The contacts of a vacuum interrupter are copper cups, 55 mm across, whose slanted wall slots lead the current round the axis and so make a magnetic field that keeps the arc diffuse. This part props the contact disc from inside the cup, so that the contact force of 2,400 N doesn't squeeze the slotted wall: it stands on the cup's floor, round a 16 mm hole that the stem's spigot fills flush, and meets the disc's flat back 12 mm above, within the cup's 41 mm bore and clear of the disc's slits, which come in to 15.3 mm from the axis. It should take next to no current, leave the field alone, go through the vacuum furnace with the copper and trap no air; the stem behind the floor is at least 25 mm thick, and 9,000 pieces are needed a year.

What is wanted is a strong prop that conducts badly. A ring of austenitic stainless steel does both: 25 mm outside, 17 mm inside and 12 mm high, it has about 0.72 µΩ·m × 12 mm / 264 mm² = 33 µΩ. The same ring in copper would have 0.8 µΩ and would short-circuit the slanted path through the cup's wall. This steel is also practically non-magnetic, and grows in the furnace nearly as copper does, which spares the brazed joints.

The 25 mm outside matches the stem behind the floor, so the force runs straight through, and it stays 2.8 mm inside the disc's slits. The 17 mm bore clears the joint round the spigot.

Floor and disc close the bore at both ends. A 3 mm hole through both walls lets it be pumped out with the chamber. At that section 240 mm² remain: 2,400 / 240 = 10 MPa.

The ring is faced and parted from tube, so little metal is cut.

CAD program (build123d, mm):

```python
"""Contact support."""

import math
from functools import cache
from build123d import *

ORIGIN = (0, 0)
ON_BASE = (Align.CENTER, Align.CENTER, Align.MIN)


def polar(centre, radius, angle):
    return centre[0] + radius * math.cos(math.radians(angle)), centre[1] + radius * math.sin(math.radians(angle))


CUP_H = 18
CUP_FLOOR = 5
CONTACT_SPIGOT = 1
SUPPORT_D = 25
SUPPORT_BORE = 17
SUPPORT_H, SUPPORT_VENT = CUP_H - CUP_FLOOR - CONTACT_SPIGOT, 3


def holes(d, *places):
    """Round holes in the open sketch."""
    with Locations(*places):
        Circle(d / 2, mode=Mode.SUBTRACT)


def drill(d, depth, way, *places):
    """Holes in the open part, from each place along way."""
    with Locations(*[Plane(p, z_dir=way) for p in places]):
        Cylinder(d / 2, depth, align=ON_BASE, mode=Mode.SUBTRACT)


def cross_hole(d, z, angle, reach=40):
    """A hole through the z axis of the open part."""
    drill(d, 2 * reach, (*polar(ORIGIN, -1, angle), 0), (*polar(ORIGIN, reach, angle), z))


@cache
def make_ring(outside, bore, length):
    """A plain ring, from z = 0 up."""
    with BuildPart() as ring:
        with BuildSketch():
            Circle(outside / 2)
            holes(bore, ORIGIN)
        extrude(amount=length)
    return ring.part


@cache
def make_contact_support():
    """Carries the contact force past the slotted wall, and next to no current."""
    ring = make_ring(SUPPORT_D, SUPPORT_BORE, SUPPORT_H)
    with BuildPart() as support:
        add(ring)
        cross_hole(SUPPORT_VENT, SUPPORT_H / 2, 0)  # its bore is pumped out through these vents and the cup's slots
    return support.part


result = make_contact_support()
```
